A pair of links carries the drive from a crank on a circuit breaker's main shaft down to the pole's levers. All six links in the breaker are the same.
- Upper pin: 11.95 mm in diameter, in a crank 10 mm thick, 36 mm from the shaft's axis.
- Lower pin: same diameter, between two levers whose inner faces are 28 mm apart, centred on the crank.
- Pin centres 65 mm apart.
- One link runs on each side of the crank, with 0.5 mm of play toward crank and lever.
- Beside the crank the shaft carries a hub 40 mm in diameter, which the link's upper end must clear.
- The pair pushes with 1,650 N when the breaker is closed.
- The crank swings 44 degrees; 10,000 operations, indoors.
- Volume: 9,000 a year.

Each link takes half the push, 825 N, which is little for steel; the space between crank and levers sets most of its shape. It is a flat bar with two eyes, laser-cut from S355 plate, since the outline is simple and needs no press die.

- Thickness: (28 - 10) / 2 = 9 mm on each side, less 0.5 mm of play at both faces, leaves 8 mm. On the pin that gives 825 / (12 x 8) = 8.6 MPa, low enough for the plain eyes to run without bushes.
- Width: 24 mm throughout, with 6 mm of wall round each 12 mm eye. The section beside an eye is 12 x 8 = 96 mm².
- The upper end reaches 12 mm toward the shaft and so clears the hub by 36 - 12 - 20 = 4 mm.
- Both eyes are reamed in one jig. If the two links of a pair differed in length, one would carry most of the load.

The part in FreeCAD (millimetres):

```python
"""Pole link."""

import FreeCAD as App
import Part
from FreeCAD import Vector
from math import acos, atan2, cos, degrees, radians, sin


def polar(centre, radius, angle):
    return centre + Vector(radius * cos(radians(angle)), radius * sin(radians(angle)), 0)


def heading(a, b):
    return degrees(atan2(b.y - a.y, b.x - a.x))


O = Vector(0, 0, 0)
POLE_LINK = 65
POLE_LINK_T = 8
PIN_D = 12
EYE_R = 12


def arm(a, ra, b, rb):
    """Two round ends and the tangents between them."""
    way, spread = heading(a, b), degrees(acos((ra - rb) / a.distanceToPoint(b)))
    a1, a2 = polar(a, ra, way + spread), polar(a, ra, way - spread)
    b1, b2 = polar(b, rb, way - spread), polar(b, rb, way + spread)
    first = Part.Arc(a1, polar(a, -ra, way), a2)
    second = Part.Arc(b1, polar(b, rb, way), b2)
    return Part.Face(Part.Wire([
        first.toShape(),
        Part.LineSegment(a2, b1).toShape(),
        second.toShape(),
        Part.LineSegment(b2, a1).toShape(),
    ]))


def holes(d, depth, *places):
    return [Part.makeCylinder(d / 2, depth, place) for place in places]


length = POLE_LINK
radius = EYE_R
bore = PIN_D
thickness = POLE_LINK_T

end = Vector(length, 0, 0)
part = arm(O, radius, end, radius).extrude(Vector(0, 0, thickness))
for hole in holes(bore, thickness, O, end):
    part = part.cut(hole)

result = part
Part.show(result)
```
